In a robot's wrist, the hand tilts ±120° between the cheeks of a fork and carries the gear that turns the tool. Measure from the point where the tilt and tool axes cross. On one side, at 104 mm, sits the tilt reducer's output: 160 mm across, nine M12 screws at 61 mm radius, a 12 mm pin at 66 mm radius that sets its angle, 5.5 kN m at peak. On the other side a roller bearing, 70 × 110 × 20, and a 10 mm wide seal end at 112 mm. Ahead, at 195 mm, sits the tool reducer, with a 176 mm body, a 216 mm flange and twelve M8 at 98 mm radius. Mitre gears run in grease inside, on bearings of 47 mm (tilt axis) and 80 mm (tool axis) outside diameter. The fork's slot is 242 mm wide and 140 mm deep behind the centre; above and below that, its root slopes back by 34°, with a 12 mm high buffer on each slope. Two gauges with sprung pins set the axes to zero: the tilt gauge sits in the fork and finds a notch in the hand's side at 112 mm, 74 mm ahead of the centre; the tool gauge, M10 × 1, sits in the hand on the tilt reducer's side, 262 mm ahead, and finds a notch in the tool flange. Coolant must stay out. 300 a year.

Two crossing bores, a closed grease room and a full-load joint in 242 mm of width call for one casting. It is ductile iron, sand-cast round a single core and milled from three sides; two grease ports are drilled from behind, 50° above and below level.

A barrel of 111 mm radius lies along the tilt axis, so it clears the root of the slot by 29 mm at any angle. The core leaves it a wall of 23 mm. A nose of up to 118 mm radius runs forward and encloses the tool reducer's flange. Tilted by 120°, it clears the slope of the slot's root by 13.5 mm, and the buffer there by 1.5 mm.

The tilt reducer's output sits in a 4 mm deep recess that centres it. Its nine M12 threads are 27 mm deep, so class 12.9 screws can be used: 9 × 55 kN × 0.2 × 61 mm = 6.0 kN m by friction between degreased faces, above the 5.5 kN m peak.

A cast floor between the mitre gears and the tool reducer carries the 80 mm bearing. Threaded ports, closed by plugs, let grease in and out.

CAD program (FreeCAD, mm):

```python
"""Hand. The tilt axis (A5) runs along y and the tool axis (A6) along x; they cross at the origin, and the tilt reducer lies toward -y."""

import math

import FreeCAD as App
import Part
from FreeCAD import Vector

X, Y, Z = Vector(1, 0, 0), Vector(0, 1, 0), Vector(0, 0, 1)
CENTRE = [(0, 0)]  # spots of a face: radius, angle


def face(origin, out, across=None):
    """The placement of a face, whose z points out of the metal."""
    if across is None:
        across = Y if abs(out.x) > 0.99 else X
    return App.Placement(origin, App.Rotation(across, out.cross(across), out, "ZXY"))


def offset(on, height):
    return on * App.Placement(Vector(0, 0, height), App.Rotation())


def ring(radius, count, start):
    return [(radius, start + k * 360 / count) for k in range(count)]


def groups(radius, angles, start=90):
    return [(radius, start + 120 * k + a) for k in range(3) for a in angles]


def oblong(x0, x1, y0, y1, z):
    return [Vector(x0, y0, z), Vector(x1, y0, z), Vector(x1, y1, z), Vector(x0, y1, z)]


def outline(points, radius=0):
    """A closed wire through points; a radius rounds the corners that lie off x = 0."""
    if not radius:
        return Part.makePolygon([*points, points[0]])
    corners = []
    for k, corner in enumerate(points):
        if corner.x == 0:
            corners.append((corner, None, corner))
            continue
        a = (points[k - 1] - corner).normalize()
        b = (points[(k + 1) % len(points)] - corner).normalize()
        half = a.getAngle(b) / 2
        reach = radius / math.tan(half)
        middle = corner + (a + b).normalize() * (radius / math.sin(half) - radius)
        corners.append((corner + a * reach, middle, corner + b * reach))
    edges = []
    for k, (start, middle, end) in enumerate(corners):
        edges.append(Part.LineSegment(corners[k - 1][2], start).toShape())
        if middle is not None:
            edges.append(Part.Arc(start, middle, end).toShape())
    return Part.Wire(edges)


def spun(on, profile, radius=0):
    """A profile of (radius, height) revolved about a face's normal."""
    wire = outline([Vector(r, 0, h) for r, h in profile], radius)
    solid = Part.Face(wire).revolve(Vector(0, 0, 0), Z, 360)
    solid.Placement = on
    return solid


PITCH = {8: 1.25, 12: 1.75}  # ISO 261 coarse
STOCK = 4  # machining allowance on castings
LEAD_IN = 0.5
TIGHT = 0.02
END_PLAY = 0.1  # of a circlip in its groove, and of a bearing under its cover
CIRCLIPS = {80: (83.5, 2.5)}  # DIN 472: groove, thickness
DOWEL_D, DOWEL_L, DOWEL_OUT = 12, 30, 13  # ISO 8734, m6: tight in a hole that is reamed under size, and free in the mating part's
PLUG, PLUG_PITCH = 10, 1  # grease goes in and out through DIN 908 plugs on machined faces, and DIN 906 taper plugs in the cast skin
WIDTH = {"3204": 20.6, "6307": 21, "1014": 20}  # of bearings


def seat(on, d, inner, depth=0, over=5, fit=False):
    """A machined ring between two diameters, from over a face to a depth under it; a groove, if it begins under the face. A fit is H7, with a lead-in."""
    r = d / 2
    if not fit:
        return spun(on, [(inner / 2, -depth), (r, -depth), (r, over), (inner / 2, over)])
    mouth = 0 if depth else over
    width = LEAD_IN * (2 if depth > 12 else 1)
    lead = width * math.sqrt(3)
    return spun(on, [(inner / 2, -depth), (r, -depth), (r, mouth - lead),
                     (r + 1.5 * width, mouth + lead / 2), (inner / 2, mouth + lead / 2)])


def holes(on, spots, d, depth, pitch=0, through=False, sink=()):
    """Equal holes at spots of a face; tapped, if a pitch is given. A counterbore has a diameter, a depth, and how far above the face it begins."""
    end = depth + through
    if sink:
        steps = [(sink[0] / 2, sink[2]), (sink[0] / 2, -sink[1]), (d / 2, -sink[1])]
    else:
        steps = [(d / 2, 0.5)]
    steps.append((d / 2, -end))
    if pitch and not through:
        tap_drill = round(d - pitch + 0.01, 1)
        steps += [(tap_drill / 2, -end), (tap_drill / 2, -depth - 2 * pitch)]
    profile = [(0, steps[0][1]), *steps, (0, steps[-1][1])]
    return [spun(on * App.Placement(Vector(0, 0, 0), App.Rotation(Z, angle))
                 * App.Placement(Vector(radius, 0, 0), App.Rotation()), profile)
            for radius, angle in spots]


def tapped(on, spots, thread, depth):
    return holes(on, spots, thread, depth, PITCH[thread])


def bore_groove(on, bore, depth):
    """For the circlip over a bearing whose face lies at a depth."""
    groove, thickness = CIRCLIPS[bore]
    return seat(on, groove, bore - 1, depth, thickness + END_PLAY - depth)


def plug_hole(on, wall):
    return holes(on, CENTRE, PLUG, wall, PLUG_PITCH, True)


def gauge_thread(index, start, end):
    """Through a wall that lies between two distances from the notch."""
    return plug_hole(offset(index, end), end - start)


def notch(on, length=10, depth=2):
    """A V of 90 degrees that runs along x of a face."""
    top, bottom, low, high = depth + 1, 0.1, 0.1 - depth, 1
    x = length / 2
    section = Part.makePolygon([Vector(-x, -bottom, low), Vector(-x, bottom, low), Vector(-x, top, high),
                                Vector(-x, -top, high), Vector(-x, -bottom, low)])
    groove = Part.Face(section).extrude(Vector(length, 0, 0))
    ends = [Part.makeCone(bottom, top, high - low, Vector(side * x, 0, low), Z, 180).rotated(Vector(side * x, 0, 0), Z, -90 * side)
            for side in (-1, 1)]
    return groove.fuse(ends).removeSplitter().transformed(on.toMatrix())


A5_FLANGE_T, A5_FRONT, A5_CARRIER_R, A5_DOWEL_R = 16, 62, 80, 66
A5_THROUGH_BOLTS = (61, (-18, 0, 18))  # radius, angles about each of the three pillars
A6_FLANGE_R, A6_BODY_R, A6_BACK = 108, 88, 26
A6_CASE_BOLTS = (98, 12, 15)  # radius, count, angle of the first
HAND_SEAL = (80, 110, 10)

RELIEF = 3
FORK_FAR = -150
SLOT_HALF = 121
A5_SEAT = FORK_FAR - A5_FLANGE_T
HAND_FAR = A5_SEAT + A5_FRONT
HAND_NEAR, A6_SEAT, NOSE = 112, 195, 240
A5_INDEX = face(Vector(74, HAND_NEAR, 0), Y)
A6_INDEX = face(Vector(262, -100, 0), -Y)
HAND_LUG = (190, 272, -126, -104)
HAND_BARREL = [(0, HAND_FAR - 4 - STOCK), (83, HAND_FAR - 4 - STOCK), (102, -88), (111, -50), (111, 50), (102, 90), (80, HAND_NEAR + STOCK), (0, HAND_NEAR + STOCK)]  # radius, y
HAND_NOSE = [(0, 0), (96, 0), (106, 90), (114, 160), (115.7, 199), (114, 202), (116, 205), (118, NOSE), (0, NOSE)]  # radius, x; a seam runs round it
HAND_SHOULDER = [(40, 92), (124, 86), (142, 74), (160, 38), (170, 0)]  # x, z: half of the raised flank that blends the nose into the barrel
HAND_BACK, HAND_SIDE = face(Vector(0, HAND_FAR, 0), -Y), face(Vector(0, HAND_NEAR, 0), Y)
NOSE_FACE, A6_FACE = face(Vector(NOSE, 0, 0), X), face(Vector(A6_SEAT, 0, 0), X)
A6_BEARING_AT, HAND_FLOOR = 92, face(Vector(132, 0, 0), X)
A6_BEARING_IN = HAND_FLOOR.Base.x - A6_BEARING_AT
HAND_PLUG = holes(face(Vector(152, 108, 20), Y), CENTRE, PLUG, 28, PLUG_PITCH, True, (18, 0, 10))
HAND_PORTS = plug_hole(face(Vector(152, -113.5, 0), -Y), 30)  # the outlet of A6's grease, then inlet and outlet of the mitre gears'
for angle in (130, 230):
    out = Vector(math.cos(math.radians(angle)), 0, math.sin(math.radians(angle)))
    HAND_PORTS += plug_hole(face(out * HAND_BARREL[3][0], out, Y), 23)
HAND_FLUTES = holes(NOSE_FACE, ring(121, 12, 15), 14, NOSE - A6_SEAT - 10)
HAND_CUTS = [
    seat(offset(HAND_BACK, 4), 186, 0),
    seat(HAND_BACK, 2 * A5_CARRIER_R, 0, 0, 4, True),
    seat(HAND_BACK, 47 - TIGHT, 0, WIDTH["3204"] + END_PLAY, 0, True),
    seat(offset(HAND_BACK, -WIDTH["3204"]), 41, 0, 17, 0),
    *tapped(HAND_BACK, groups(*A5_THROUGH_BOLTS, -90), 12, 27),
    # The carrier's spigot centres, so only one of its two pin holes is used.
    *holes(HAND_BACK, [(A5_DOWEL_R, -150)], DOWEL_D - TIGHT, DOWEL_L - DOWEL_OUT + 2),
    seat(HAND_SIDE, 176, 90),
    seat(HAND_SIDE, 110 - TIGHT, 90, HAND_SEAL[2] + WIDTH["1014"], 0, True),
    notch(A5_INDEX),
    *HAND_PLUG,
    *HAND_PORTS,
    *HAND_FLUTES,
    seat(A6_FACE, 2 * A6_FLANGE_R + 1, 160, 0, HAND_LUG[1] - A6_SEAT + 1),
    seat(A6_FACE, 2 * A6_BODY_R, 160, A6_BACK + 1, 0, True),
    seat(HAND_FLOOR, 80 - TIGHT, 60, A6_BEARING_IN, 1, True),
    seat(offset(HAND_FLOOR, -A6_BEARING_IN), 72, 60, 16, 0),
    bore_groove(HAND_FLOOR, 80, A6_BEARING_IN - WIDTH["6307"]),
    *tapped(A6_FACE, ring(*A6_CASE_BOLTS), 8, 17),
    *gauge_thread(A6_INDEX, 8, 26),
]


def drafted(x0, x1, y0, y1, height, radius, draft=2):
    """A pad that narrows away from the xy plane."""
    lean = abs(height) * math.tan(math.radians(draft))
    return Part.makeLoft([outline(oblong(x0, x1, y0, y1, 0), radius),
                          outline(oblong(x0 + lean, x1 - lean, y0 + lean, y1 - lean, height), radius)], True, True)


def hand_outside():
    origin = Vector(0, 0, 0)
    barrel = spun(face(origin, Y), HAND_BARREL, 12)
    # The nose is revolved in two lengths, so that their seam edges end up inside the shoulder and the lug.
    middle = (0, HAND_NOSE[4][1])
    nose = [spun(face(origin, X), [*HAND_NOSE[:5], middle]),
            spun(face(origin, X, -Y), [middle, *HAND_NOSE[4:]])]
    raised = spun(face(origin, X, -Y), [(r + RELIEF * (r > 0), x) for r, x in HAND_NOSE])
    flank = [*HAND_SHOULDER, *((x, -z) for x, z in HAND_SHOULDER[-2::-1])]
    shoulder = Part.Face(outline([Vector(x, 0, z) for x, z in flank])).extrude(Vector(0, SLOT_HALF, 0))
    lug = drafted(*HAND_LUG, -12, 3).fuse(drafted(*HAND_LUG, 12, 3))
    return barrel.fuse(nose).fuse(raised.common(shoulder)).fuse(lug).removeSplitter()


def hand_cores():
    origin = Vector(0, 0, 0)
    return [spun(face(origin, Y), [(0, -68), (76, -68), (88, -50), (88, 55), (74, 77), (49, 77), (49, 160), (0, 160)], 4),
            spun(face(origin, X), [(0, 60), (32, 60), (32, 132), (76, 132), (84, 142), (84, A6_SEAT + STOCK), (104, A6_SEAT + STOCK), (104, 290), (0, 290)])]


piece = hand_outside()
for cut in [*hand_cores(), *HAND_CUTS]:
    piece = piece.cut(cut)

result = piece.removeSplitter()
Part.show(result)
```
